- Holds the wire spool of a welding station out from a mast, so that wire leaves the spool roughly above the feeder's inlet. Datum: the spool's axis, y = z = 0, and the mounting plane, x = 0.
- Mast: a steel flat bar whose 20 mm wide side face lies in the plane x = 0, from y = 170 to 190. Its top end is at z = -153.
- Spool axle: a 64 mm flange against x = 0, with a 15.8 mm spigot 5 mm long and four M8 threads at y, z = ±17.
- The spool, 270 mm across, starts at x = 31; its middle is at x = 82.
- Load: 160 N down at the spool's middle, while the whole mast turns at up to 10 rpm.
- The joint to the mast may be permanent.
- One per station, 20 stations a year.

Mast and axle both meet the same plane, so a flat plate can join them without a bend.

- S235 plate, 10 mm thick, laser-cut with drilled bolt holes, then welded to the mast.
- It runs as a slanting band, about 86 mm wide at its narrowest, from the axle down to the mast. Its lower end reaches z = -232, so about 79 mm of the mast's side lies against it for the welds.
- The spool hangs outside the plate: 160 N × 87 mm to mid-plate is 14 N m. Taken wholly as bending on 86 × 10 mm, that is 14,000 / 1,433, or about 10 MPa.
- A 16 mm hole locates the axle's spigot, and four 9 mm holes pass M8 screws from the free side.
- The outline's corners are rounded, by 10 mm round the axle and 4 mm at the mast.

The part in OpenSCAD (millimetres):

```openscad
// Mast crank. Leans the spool forward, so that the wire leaves it roughly above the feeder's inlet.
// Its origin is on the spool's axis, in the plate's free face: the brief's mounting plane, x = 0, is x = 10 here.

$fn = 96;
eps = 0.01;

CLEARANCE_M8 = 9;

// The four corners of an a x b rectangle.
function corners(a, b, centre = [0, 0]) =
    [for (j = [-1, 1], i = [-1, 1]) centre + [i * a / 2, j * b / 2]];

CRANK_T = 10;
AXLE_BOLTS = corners(34, 34);

function xy(p) = [p[0], p[1]];
function unit(v) = v / norm(v);

// Centre of the arc of radius r that rounds corner p between its neighbours a and b.
function arc_centre(a, p, b, r) =
    let (u = unit(a - p), v = unit(b - p))
    p + r * (u + v) / abs(cross(u, v));

// A convex outline of [u, v, corner radius], extruded along z.
module prism(points, height) {
    n = len(points);
    linear_extrude(height)
        hull()
            for (i = [0 : n - 1])
                translate(arc_centre(xy(points[(i + n - 1) % n]), xy(points[i]),
                                     xy(points[(i + 1) % n]), points[i][2]))
                    circle(r = points[i][2]);
}

module drilled(seats, d, depth) {
    for (p = seats)
        translate([p[0], p[1], -eps])
            cylinder(d = d, h = depth + 2 * eps);
}

rotate([90, 0, 90])
    difference() {
        prism([[-32, -30, 10], [130, -232, 4], [196, -232, 4], [210, -166, 4], [30, 30, 10], [-32, 30, 10]], CRANK_T);
        drilled(AXLE_BOLTS, CLEARANCE_M8, CRANK_T);
        drilled([[0, 0]], 16, CRANK_T);
    }
```
